A cable chain feeds the moving head of a gantry machine. Its moving end needs a support that travels with the head. Datum: the head's back plate, 83 mm wide; x from its middle, y back from its rear face, z from its top edge. Its two M4 threads for the support are at x -25 and 5, z -22.
- Chain end bracket: 41 mm wide, lying along x with its middle at y 128 and its underside at z 2. Its two M3 screws are at x -20, 18 mm apart.
- A strain relief comb, 12 x 46 mm, sits beside it at x -2. Its two M3 screws are 39 mm apart.
- The head's own motor cables and a sensor lead come up behind the plate from z -53 and turn into the chain from the right.
- A 6.8 mm cable and a 4 mm hose arrive from above, also on the right. Each needs tying before the comb.
- The head moves 300 mm along x at 600 mm/s. Allow 10 N at the chain, down or sideways.
- 300 a year.

The support is a cantilever, so stiffness sets its thickness. The neck is 50 mm wide and 4 mm thick: 10 N at 128 mm bends it by 10 x 128³/(3 x 70,000 x 267) ≈ 0.4 mm. In 2 mm sheet it would be eight times that, about 3 mm. The 4 mm also gives the M3 threads for chain and comb eight turns.

A leg folded down 32 mm is held to the back plate by two M4 screws. At the rear the neck widens to an 87 mm platform, which extends 8 mm beyond the chain on both sides.

The neck is narrow on the right for the head's own cables. They run along under it, are tied through slots, and rise through the open corner into the chain. The arriving cable is tied down on the platform through two holes. The hose is tied to a 26 mm tab folded up behind the chain.

5052-H32 is chosen because it takes these folds, at 5 mm inside radius, without cracking. The blank is laser cut, folded both ways, drilled and tapped, then powder coated with the M3 threads plugged.

The part in build123d (millimetres):

```python
"""Chain carrier. The part's x and y start at the brief's datum; its z = 0 is the platform's top face, 2 mm above the back plate's top edge."""

import math
from build123d import *

RIGHT = (1, 0, 0)
FRONT = (0, -1, 0)
BACK = (0, 1, 0)
SIDES = (-1, 1)
CUT = Mode.SUBTRACT
DECK_Z = 180
HEAD_X = -136
COLUMN_H = 372
BEAM_Z = DECK_Z + COLUMN_H
BEAM_H = 118
CHAIN_Y = 360
CHAIN_W = 41
CHAIN_H = 20
CHAIN_R = 55
CHAIN_INSIDE = (30, 15)
CHAIN_FIXED_X = 45
CHAIN_MOVING_X = -178
CHAIN_END_HOLES = (22, 18)
CHAIN_Z = BEAM_Z + BEAM_H
CARRIER_Z, CARRIER_X, CARRIER_NECK, CARRIER_TAB = CHAIN_Z + 2 * CHAIN_R, (-35, 52), 15, 26
CARRIER_T, CARRIER_BEND, CARRIER_LEG, CARRIER_MARGIN = 4, 5, 32, 8
CARRIER_BACK = CHAIN_Y + CHAIN_W / 2 + CARRIER_MARGIN
COMB, COMB_X = (12, 46, 4), (-138, 85)  # strain relief at each end of the chain
CHAIN_LANES, LOOP_R, LOOP_TURN = {"Z": -9, "home": -1.5, "driver": 4.5, "hose": 12}, 52, 54
Z_PLATE_Y = 222
Z_PLATE_T = 10
SCREW_KINDS = {
    "Cap": ("ISO4762", {2.5: (4.5, 2.5, 2), 3: (5.5, 3, 2.5), 4: (7, 4, 3), 5: (8.5, 5, 4), 6: (10, 6, 5), 8: (13, 8, 6)}),
    "Button": ("ISO7380", {3: (5.7, 1.65, 2), 4: (7.6, 2.2, 2.5)}),
    "Pan": ("ISO7045", {3: (5.6, 2.4, 3), 4: (8, 3.1, 4.4)}),
    "Sunk": ("ISO10642", {3: (6.72, 1.86, 2), 4: (8.96, 2.48, 2.5)}),
    "Set": ("ISO4026", {3: (3, 0, 1.5), 4: (4, 0, 2)}),
    "Dog": ("ISO4028", {3: (3, 0, 1.5)}),
}
PITCH = {2.5: 0.45, 3: 0.5, 4: 0.7, 5: 0.8, 6: 1, 8: 1.25}
CLEARANCE = {2.5: 2.9, 3: 3.4, 4: 4.5, 5: 5.5, 6: 6.6, 8: 9}
COUNTERBORE = {2.5: 5, 3: 6, 4: 8, 5: 10, 6: 11, 8: 15}


def facing(point, way, across=None):
    """A place at point whose z runs along way."""
    return Plane(origin=point, x_dir=across or (BACK if abs(tuple(way)[0]) > 0.9 else RIGHT), z_dir=way).location


def way_of(place, x=0, y=0, z=1):
    return [round(v, 6) for v in (place * Pos(x, y, z)).position - place.position]


def pair(dx, dy=0, x=0, y=0):
    return [(x + s * dx / 2, y + s * dy / 2) for s in SIDES]


CARRIER_AT = Pos(HEAD_X, Z_PLATE_Y + Z_PLATE_T, CARRIER_Z)
CHAIN_ENDS_AT = [Pos(x, CHAIN_Y, z + CHAIN_H / 2) for x, z in ((CHAIN_MOVING_X, CARRIER_Z), (CHAIN_FIXED_X, CHAIN_Z))]
LOOP_TIES_AT = [Pos(COMB_X[0], CHAIN_Y + CHAIN_LANES["driver"] - LOOP_R, CARRIER_Z) * Rot(0, 0, -LOOP_TURN) * Pos(0, LOOP_R),  # driver cable
                facing((-93, CARRIER_BACK, CARRIER_Z + 14), FRONT) * Rot(0, 0, 35)]  # vacuum hose
NECK_TIES_AT = [CARRIER_AT * Pos(CARRIER_NECK - x, y, -CARRIER_T) * Rot(0, 0, turn) for x, y, turn in ((4, 36, 90), (12, 52, 55))]  # Z home lead, Z motor cables
COMBS_AT = [Pos(x, CHAIN_Y, z) for x, z in zip(COMB_X, (CARRIER_Z, CHAIN_Z))]


class Screws:
    """Like screws at spots on faces whose z points to the heads. grip: from the face to the thread or nut; sink: depth of the counterbore."""
    placed = {}

    def __init__(self, kind, d, length, faces, spots, grip, sink=0, clinch=False, insert=False):
        self.kind, self.d, self.length, self.grip, self.sink = kind, d, length, grip, sink
        self.faces = [face * Pos(x, y) for face in (faces if isinstance(faces, list) else [faces]) for x, y in spots]
        self.names = self.enter(f"{kind} screw M{d}x{length}", [face * Pos(0, 0, -sink) for face in self.faces])
        self.nuts = self.enter(f"Clinch nut M{d}", [face * Pos(0, 0, -grip) * Rot(180, 0, 0) for face in self.faces]) if clinch else []
        self.inserts = self.enter(f"Insert M{d}", [face * Pos(0, 0, -grip) for face in self.faces]) if insert else []

    def enter(self, piece, places):
        there = self.placed.setdefault(piece, [])
        there += places
        return [f"{piece}-{k + 1}" for k in range(len(there) - len(places), len(there))]


def lifted(places, z):
    return [place * Pos(0, 0, z) for place in places]


ONE = [(0, 0)]
CHAIN_SCREWS = [Screws("Sunk", 3, length, end * Pos(CHAIN_END_HOLES[0], 0, -CHAIN_INSIDE[1] / 2), pair(0, CHAIN_END_HOLES[1]), (CHAIN_H - CHAIN_INSIDE[1]) / 2)
                for end, length in zip(CHAIN_ENDS_AT, (6, 8))]
COMB_SCREWS = [Screws("Button", 3, 8, comb * Pos(0, 0, COMB[2]), pair(0, COMB[1] - 7), COMB[2]) for comb in COMBS_AT]


def behind_z_plate(z, off=0):
    return facing((HEAD_X, Z_PLATE_Y + Z_PLATE_T + off, z), BACK)


CARRIER_SCREWS = Screws("Cap", 4, 10, behind_z_plate(CARRIER_Z - CARRIER_LEG + 8, CARRIER_T), pair(30, x=(CARRIER_X[0] + CARRIER_NECK) / 2), CARRIER_T)


def span(size):
    return size if isinstance(size, tuple) else (-size / 2, size / 2)


def block(x, y, z, mode=Mode.ADD, r=0, on=Pos()):
    """A rectangle with corners of radius r, extruded along z. Each size is (from, to), or a width about the middle."""
    (x0, x1), (y0, y1), (z0, z1) = sorted(span(x)), sorted(span(y)), sorted(span(z))
    with BuildSketch(Plane(on * Pos((x0 + x1) / 2, (y0 + y1) / 2, z0))) as outline:
        RectangleRounded(x1 - x0, y1 - y0, r) if r else Rectangle(x1 - x0, y1 - y0)
    extrude(outline.sketch, amount=z1 - z0, dir=way_of(on), mode=mode)


def boss(d, z, spots=ONE, mode=Mode.ADD, on=Pos()):
    z0, z1 = sorted(span(z))
    with Locations(*[place * Pos(x, y, (z0 + z1) / 2) for place in (on if isinstance(on, list) else [on]) for x, y in spots]):
        Cylinder(d / 2, z1 - z0, mode=mode)


def bore(d, z, spots=ONE, on=Pos()):
    boss(d, z, spots, CUT, on)


def slots(length, width, z, spots=ONE, turn=0, on=Pos()):
    with BuildSketch(Plane(on * Pos(0, 0, z[0]))) as outline:
        with Locations(*spots):
            SlotOverall(length, width, rotation=turn)
    extrude(outline.sketch, amount=z[1] - z[0], dir=way_of(on), mode=CUT)


def folded(plane, points, t, along, radii=None):
    """Bent sheet. One face runs through points and the metal lies to its left; inside radii are t unless given."""
    corners = [Vector(*p) for p in points]
    ways = [(b - a).normalized() for a, b in zip(corners, corners[1:])]
    lefts = [Vector(-w.Y, w.X) for w in ways]
    edges = [Edge.make_line(corners[k], corners[k] + lefts[k] * t) for k in (0, -1)]
    for depth in (0, t):
        here = corners[0] + lefts[0] * depth
        for k, inside in enumerate(radii or [t] * (len(points) - 2)):
            turn = math.atan2(ways[k].cross(ways[k + 1]).Z, ways[k].dot(ways[k + 1]))
            hand, radius = math.copysign(1, turn), inside + t * (turn > 0)
            centre = corners[k + 1] - ways[k] * radius * math.tan(abs(turn) / 2) + lefts[k] * hand * radius
            a, b, c = [centre - left.normalized() * (hand * radius - depth) for left in (lefts[k], lefts[k] + lefts[k + 1], lefts[k + 1])]
            edges += [Edge.make_line(here, a), Edge.make_three_point_arc(a, b, c)]
            here = c
        edges.append(Edge.make_line(here, corners[-1] + lefts[-1] * depth))
    start, end = sorted(span(along))
    extrude(plane.offset(start) * Face(Wire.combine(edges, 1e-6)[0]), amount=end - start, dir=plane.z_dir)


def seen_from(at, places):
    return [at.inverse() * place for place in places]


def clearance_holes(at, *fastenings):
    """Through holes, with their counterbores or countersinks, in the piece that stands at at."""
    for screws in fastenings:
        faces = seen_from(at, screws.faces)
        bore(CLEARANCE[screws.d], (-screws.grip, 0), on=faces)
        if screws.sink:
            bore(COUNTERBORE[screws.d], (-screws.sink, 0), on=faces)
        if screws.kind == "Sunk":
            head = SCREW_KINDS["Sunk"][1][screws.d][0] / 2
            with Locations(*faces):
                Cone(0, head, head, align=(Align.CENTER, Align.CENTER, Align.MAX), mode=CUT)


def thread_depth(screws):
    return math.ceil(2 * (screws.length + screws.sink - screws.grip + 1.5 * PITCH[screws.d])) / 2


def blind_thread(d, depth, faces):
    """A tapped hole whose drill runs two pitches past the thread."""
    bore(d, (-depth, 0), on=faces)
    bore(d - PITCH[d], (-depth - 2 * PITCH[d], 0), on=faces)


def tapped_holes(at, *fastenings, through=0):
    """Blind threads that end 1.5 pitches past the screws' tips, or threads of the length given."""
    for screws in fastenings:
        faces = seen_from(at, lifted(screws.faces, -screws.grip))
        bore(screws.d, (-through, 0), on=faces) if through else blind_thread(screws.d, thread_depth(screws), faces)


reach = CARRIER_BACK - CARRIER_AT.position.Y
with BuildPart() as carrier:
    folded(Plane.YZ, [(reach, CARRIER_TAB), (reach, 0), (0, 0), (0, -CARRIER_LEG)], CARRIER_T, CARRIER_X, [CARRIER_BEND] * 2)
    block((CARRIER_NECK, CARRIER_X[1]), (0, reach - CHAIN_W - 2 * CARRIER_MARGIN), (-CARRIER_LEG, 0), CUT)
    bore(4.5, (-CARRIER_T, 0), pair(0, 11), seen_from(CARRIER_AT, LOOP_TIES_AT))
    for tie, spots in zip(seen_from(CARRIER_AT, NECK_TIES_AT), ([(0, 5)], pair(0, 12))):
        slots(7, CARRIER_T, (0, CARRIER_T), spots, on=tie)
    tapped_holes(CARRIER_AT, CHAIN_SCREWS[0], COMB_SCREWS[0], through=CARRIER_T)
    clearance_holes(CARRIER_AT, CARRIER_SCREWS)

result = carrier.part
```
